A ring is wanted to clamp the rear glass stack of an enlarger lens in its aluminium cell. Take the cell's rear face as datum, with depths in mm into the cell.

The cell has an M36 × 0.5 internal thread from 1.5 to 4.2, then a relief down to a floor at 5.5. The glass is 32.8 across and bulges towards the rear with a radius of 33.8. Its vertex lies 0.9 deep. Light needs 31 across clear.

The lens is stood on the cell's rear face, so nothing may project from it. The ring is tightened with a pin spanner on the bench and locked with varnish. It must not load the very edge of the glass, and it sits in the light from the negative, so it must reflect little.

Since the lens stands on the cell, the ring lies 2 mm inside the rear face. It ends 5.06 mm deep, 0.44 mm short of the floor, so it always bears on the glass. About 2.2 mm of thread is engaged.

The seat is a 0.5 mm bevel, tangent to the glass at radius 16 mm. It stops short of the glass's rim, which would chip under load. The bore is 31.5 mm.

Two notches, 1.5 mm wide and 0.8 mm deep, are milled across the rear face for the spanner.

I choose brass C360 because it runs in the aluminium thread without seizing. Seat, bore and thread are turned in one chucking and the ring is parted off. Tumbling takes off the burrs, and a chemical black about 1 µm thick dulls it without filling the fine thread.

The part in CadQuery (millimetres):

```python
"""Rear retainer."""

from math import sqrt
import cadquery as cq

IRIS_Z = 21
EDGE = 0.3
CROWN_CURVE = 33.8
CROWN_T = 7
FLINT_T = 3.5
AIR_T = 2.8
MENISCUS_H = 6.8
FLINT_H = MENISCUS_H + AIR_T
CEMENT_H = FLINT_H + FLINT_T
CROWN_H = CEMENT_H + CROWN_T
OPENING_R = 15.75
REAR_R = 22.5  # the cell's outer radius; the notch cut runs this far each way, past the ring
RETAINER_R, RETAINER_Z, SPANNER_W, SPANNER_DEPTH = 18, 2, 1.5, 0.8  # M36 x 0.5
SEAT_W = 0.5


def on_glass(vertex, curve, r):
    """The point at radius r of a glass face that bulges away from the iris."""
    return r, vertex - curve + sqrt(curve**2 - r**2)


def seat(vertex, curve, r):
    """Both ends of a bevel that runs outward from r and touches a glass face at its middle."""
    mid, h = on_glass(vertex, curve, r + SEAT_W / 2)
    fall = SEAT_W / 2 * mid / sqrt(curve**2 - mid**2)
    return (r, h + fall), (r + SEAT_W, h - fall)


CROWN_SEAT = seat(CROWN_H, CROWN_CURVE, OPENING_R)

bevel = [(r, IRIS_Z - h) for r, h in CROWN_SEAT]
top = bevel[1][1]
ring = (
    cq.Workplane("XZ")
    .polyline([*bevel, (RETAINER_R - EDGE, top), (RETAINER_R, top - EDGE), (RETAINER_R, RETAINER_Z),
               (OPENING_R, RETAINER_Z)])
    .close()
    .revolve(360, (0, 0), (0, 1))
)
notches = (  # spanner notches
    cq.Workplane("XY", origin=(0, 0, RETAINER_Z))
    .rect(2 * REAR_R, SPANNER_W)
    .extrude(SPANNER_DEPTH)
)

result = ring.cut(notches)
```
